This is the core of a driven wheel on a tunnel robot that runs on round tubes. Distances are from the axle's end face, inward positive.

- Axle: 12 mm, with a 4 × 4 × 16 mm round-ended key centred at 12.3 mm and an M5 thread in its end.
- Inner neighbour: a 16 mm spacer whose face is at 22.3 mm. The frame behind it is at 26.3 mm.
- Outer neighbour: a 15 mm washer on the axle's end, under an M5 cap screw; together they stand 6.2 mm out. The wheel needs 0.3 mm of end play.
- Tyre: polyurethane, moulded onto this part, 60 mm tread diameter, from 21.3 mm to −8.7 mm. The screw must not stand out beyond it.
- Loads: 165 N radial; 5 N m if one wheel takes the whole drive.
- Wet air; 480 a year.

The tyre is 30 mm wide, but the axle ends inside that width. So the hub has a 50 mm rim over the full 30 mm and a recess 40 mm across and 9 mm deep in its outer side. Washer and screw sit in it, 2.5 mm below the rim's edge, with room for a tool.

The bore is 22 mm long, which leaves the 0.3 mm of end play. A 24 mm boss stands 1 mm proud on the inner side, so only it meets the spacer.

Under 5 N m the key pushes with 5 / 0.006 = 830 N. On 12 mm of straight flank, 1.5 mm high, that is 46 MPa, well within aluminium 6061-T6.

I turn the rim, recess and bore in one chucking so that they run true, then turn the boss and broach the 4 mm keyway. The rim is knurled to grip the 5 mm thick tyre.

The part in CadQuery (millimetres):

```python
"""Wheel hub.

z = 0 is the rim's inner side, 21.3 mm inward of the axle's end face, and z runs outward.
WHEEL_X, WHEEL_BOSS_X and WHEEL_FACE_X count outward from the robot's middle, where the axle's end face is at 100.3.
"""

import cadquery as cq

LEAD_IN = 0.5
RIM_D = 50
WHEEL_W = 30
WHEEL_X = 79
AXLE_D = 12
WHEEL_BOSS_X = 78
WHEEL_FACE_X = 100


def turned(profile):
    """Revolves a list of (radius, z) about z."""
    return cq.Workplane("XZ").polyline(profile).close().revolve(360, (0, 0, 0), (0, 1, 0))


def key_depths(w):
    """DIN 6885: depth in the shaft and in the hub."""
    return {4: (2.5, 1.8), 5: (3, 2.3)}[w]


def keyway(d, w):
    return cq.Workplane("XY").box(d / 2 + key_depths(w)[1], w, 200, centered=(False, True, True))


WHEEL_BOSS, WHEEL_FACE = WHEEL_BOSS_X - WHEEL_X, WHEEL_FACE_X - WHEEL_X
WHEEL_OUTSIDE = [(RIM_D / 2 - LEAD_IN, WHEEL_W), (RIM_D / 2, WHEEL_W - LEAD_IN), (RIM_D / 2, LEAD_IN), (RIM_D / 2 - LEAD_IN, 0),
                 (12, 0), (12, WHEEL_BOSS + LEAD_IN), (12 - LEAD_IN, WHEEL_BOSS)]
WHEEL_INSIDE = [(20 + LEAD_IN, WHEEL_W), (20, WHEEL_W - LEAD_IN), (20, WHEEL_FACE), (AXLE_D / 2, WHEEL_FACE),
                (AXLE_D / 2, WHEEL_BOSS + LEAD_IN), (AXLE_D / 2 + LEAD_IN, WHEEL_BOSS)]

hub = turned(WHEEL_OUTSIDE + WHEEL_INSIDE[::-1]).cut(keyway(AXLE_D, 4))

result = hub
```
